Please design the plate that joins two air cylinder rods to a sliding table and carries tooling on its front. Heights are from the machine's mounting face, widths from the middle.

- Table end face, height 32 to 60: M6 x 20 screws at 49, ±35; 4 mm dowels at 53.5, ±10, standing out 6 mm.
- Rods at 16, ±20. A 16 mm ring bears behind. From the front comes a bush, 10.5 mm diameter and 8.15 mm long under a 15 x 2 mm flange with an R0.4 corner; its screw head is 10 x 6 mm. The plate must float 0.25 mm each way.
- A rubber pad, 13 x 25 mm and 4.5 mm thick, upright, centred at 20, held by two 4 mm barbed stems 12 mm apart, necks 3.2 mm long. It must stand out 2.5 mm behind the plate. It bulges under load.
- Tooling: M6 at 30 and 50, ±22; 6 mm pins at 40, ±12.

The rods push with 687 N together. In a return stop they pull with 529 N while the pad pushes forward with up to 1.7 kN. The plate must clear the mounting face and not rise above 60. 1,200 a year.

Everything enters from the front or the back, so two milling set-ups in 6061-T6 flat bar do the job; it is then anodised. The plate is 88 wide and 56.5 high, flush with the table top and 3.5 mm clear of the machine.

The 17 mm thickness comes from the rod joint: a 9 mm counterbore hides flange and screw head and leaves an 8 mm web, 0.15 mm shorter than the bush. The hole is 11 mm for the sideways float. Its mouth is opened to 11.8 mm, so the flange lies flat in spite of its corner radius.

In a return stop the plate levers about the table's top edge: (1,700 × 39.5 − 529 × 43.5) / 10.5 = 4.2 kN, or 2.1 kN on each M6 screw, which engages 10 mm.

The pad sits in a room 2 mm deep and 16 mm wide, with space to bulge. Its stems snap through a 3 mm web into 8 mm holes, so nothing stands out in front. The dowel holes are 4.07 mm for an easy fit.

The part in FreeCAD (millimetres):

```python
"""End plate. Origin: the middle of the inner face's lower edge."""

import FreeCAD as App
import Part
from FreeCAD import Vector

PITCH = {4: 0.7, 5: 0.8, 6: 1.0, 8: 1.25, 20: 1.5}  # ISO metric threads; M20 is fine
CLEARANCE = {4: 4.5, 5: 5.5, 6: 6.6}  # ISO 273 medium
BREAK = 0.3  # broken edges and mouths
REAM_RUN = 0.6  # a drill runs this far past its reamer
BORE_Y = 16
BORE_PITCH = 40
DOWEL_SLIP = 4.07
DOWEL_ROOM = 7
TABLE_H = 28
TABLE_Y = 32
TOOL_THREAD, TOOL_DEPTH, TOOL_PIN_D, TOOL_PIN_DEPTH = 6, 9, 6, 6  # tool face: four M6 and two 6 H7
PLATE_T, PLATE_H, PLATE_W = 17, 56.5, 88
PLATE_Y = TABLE_Y + TABLE_H - PLATE_H
PLATE_CHAMFER, PLATE_ROUND = 0.5, 1.5
PLATE_THREAD = 6
PLATE_SINK_D = 11
PLATE_SINK = 7
PLATE_SCREW_Y, PLATE_SCREW_PITCH, PLATE_DOWEL_Y, PLATE_DOWEL_PITCH = 49, 70, 53.5, 20
PLATE_TOOL_Y, PLATE_TOOL_PITCH, PLATE_PIN_PITCH = 40, (20, 44), 24
BUSH_HOLE, BUSH_SINK_D, BUSH_SINK = 11, 16, 9  # the rods' bushes float in these, so that bores and guide cannot bind
BUSH_MOUTH = 11.8  # a chamfer on the counterbore's floor clears the R0.4 corner under the bush's flange, wherever it floats
DAMPER_Y = 20
DAMPER_PITCH = 12
DAMPER_ROOM_W, DAMPER_ROOM, DAMPER_HOLE, DAMPER_SINK_D, DAMPER_SINK = 16, 2, 4.1, 8, 12  # room to bulge behind, room for the barbs in front
DAMPER_YS = [DAMPER_Y + DAMPER_PITCH / 2, DAMPER_Y - DAMPER_PITCH / 2]
SIDES = (1, -1)
BORE_ZS = [side * BORE_PITCH / 2 for side in SIDES]


def facing(way, *points):
    """Places for holes that enter a face which looks that way."""
    turn = App.Rotation(Vector(0, 0, 1), Vector(*way))
    return [App.Placement(Vector(*point), turn) for point in points]


def pilot_depth(size, depth):
    """A tap drill runs two pitches past its thread."""
    return depth + 2 * PITCH[size]


def tap_drill(size):
    return round(size - PITCH[size] + 0.01, 1)


def ream_drill(d):
    return round(d - 0.2, 1)


def drilled(places, d, depth):
    hole = Part.makeCylinder(d / 2, depth, Vector(0, 0, -depth))
    return [hole.transformed(place.toMatrix()) for place in places]


def plain_hole(places, d, depth, mouth=None):
    """A hole with a 45 degree lead-in."""
    lead = (mouth - d) / 2 if mouth else BREAK
    cone = Part.makeCone(d / 2, d / 2 + lead, lead, Vector(0, 0, -lead))
    return drilled(places, d, depth) + [cone.transformed(place.toMatrix()) for place in places]


def reamed_hole(places, d, depth, mouth=None):
    return plain_hole(places, d, depth, mouth) + drilled(places, ream_drill(d), depth + REAM_RUN)


def tapped_hole(places, size, depth, mouth=None):
    return plain_hole(places, size, depth, mouth) + drilled(places, tap_drill(size), pilot_depth(size, depth))


def screw_hole(places, size, sink_d, sink, depth, mouth=None):
    return plain_hole(places, sink_d, sink, mouth) + drilled(places, CLEARANCE[size], depth)


high, across = PLATE_TOOL_PITCH

side_view = Part.makeBox(PLATE_T, PLATE_H, PLATE_W, Vector(0, 0, -PLATE_W / 2))
top_view = side_view.copy()
upper = [e for e in side_view.Edges if abs(e.CenterOfMass.z) < 0.01 and e.CenterOfMass.y > PLATE_H - 0.01]
side_view = side_view.makeChamfer(PLATE_CHAMFER, upper)
lower = [e for e in side_view.Edges if abs(e.CenterOfMass.z) < 0.01 and e.CenterOfMass.y < 0.01]
side_view = side_view.makeFillet(PLATE_ROUND, lower)
upright = [e for e in top_view.Edges if abs(e.CenterOfMass.y - PLATE_H / 2) < 0.01]
top_view = top_view.makeChamfer(PLATE_CHAMFER, upright)
plate = side_view.common(top_view)

# Front: rod bushes, table screws, tool face
cuts = plain_hole(facing((1, 0, 0), *[(PLATE_T, BORE_Y - PLATE_Y, z) for z in BORE_ZS]), BUSH_SINK_D, BUSH_SINK)
cuts += plain_hole(facing((1, 0, 0), *[(PLATE_T - BUSH_SINK, BORE_Y - PLATE_Y, z) for z in BORE_ZS]), BUSH_HOLE, PLATE_T, BUSH_MOUTH)
places = facing((1, 0, 0), *[(PLATE_T, PLATE_SCREW_Y - PLATE_Y, side * PLATE_SCREW_PITCH / 2) for side in SIDES])
cuts += screw_hole(places, PLATE_THREAD, PLATE_SINK_D, PLATE_SINK, PLATE_T)
places = facing((1, 0, 0), *[(PLATE_T, PLATE_TOOL_Y - PLATE_Y + row * high / 2, side * across / 2) for row in SIDES for side in SIDES])
cuts += tapped_hole(places, TOOL_THREAD, TOOL_DEPTH)
places = facing((1, 0, 0), *[(PLATE_T, PLATE_TOOL_Y - PLATE_Y, side * PLATE_PIN_PITCH / 2) for side in SIDES])
cuts += reamed_hole(places, TOOL_PIN_D, TOOL_PIN_DEPTH)

# Back: dowels; through the middle: the damper
places = facing((-1, 0, 0), *[(0, PLATE_DOWEL_Y - PLATE_Y, side * PLATE_DOWEL_PITCH / 2) for side in SIDES])
cuts += reamed_hole(places, DOWEL_SLIP, DOWEL_ROOM)
top, bottom = [y - PLATE_Y for y in DAMPER_YS]
r = DAMPER_ROOM_W / 2
slot = Part.Wire([
    Part.LineSegment(Vector(0, bottom, -r), Vector(0, top, -r)).toShape(),
    Part.Arc(Vector(0, top, -r), Vector(0, top + r, 0), Vector(0, top, r)).toShape(),
    Part.LineSegment(Vector(0, top, r), Vector(0, bottom, r)).toShape(),
    Part.Arc(Vector(0, bottom, r), Vector(0, bottom - r, 0), Vector(0, bottom, -r)).toShape(),
])
cuts.append(Part.Face(slot).extrude(Vector(DAMPER_ROOM, 0, 0)))
cuts += plain_hole(facing((-1, 0, 0), *[(DAMPER_ROOM, y - PLATE_Y, 0) for y in DAMPER_YS]), DAMPER_HOLE, PLATE_T)
cuts += plain_hole(facing((1, 0, 0), *[(PLATE_T, y - PLATE_Y, 0) for y in DAMPER_YS]), DAMPER_SINK_D, DAMPER_SINK)

for tool in cuts:
    plate = plate.cut(tool)

result = plate.removeSplitter()
Part.show(result)
```
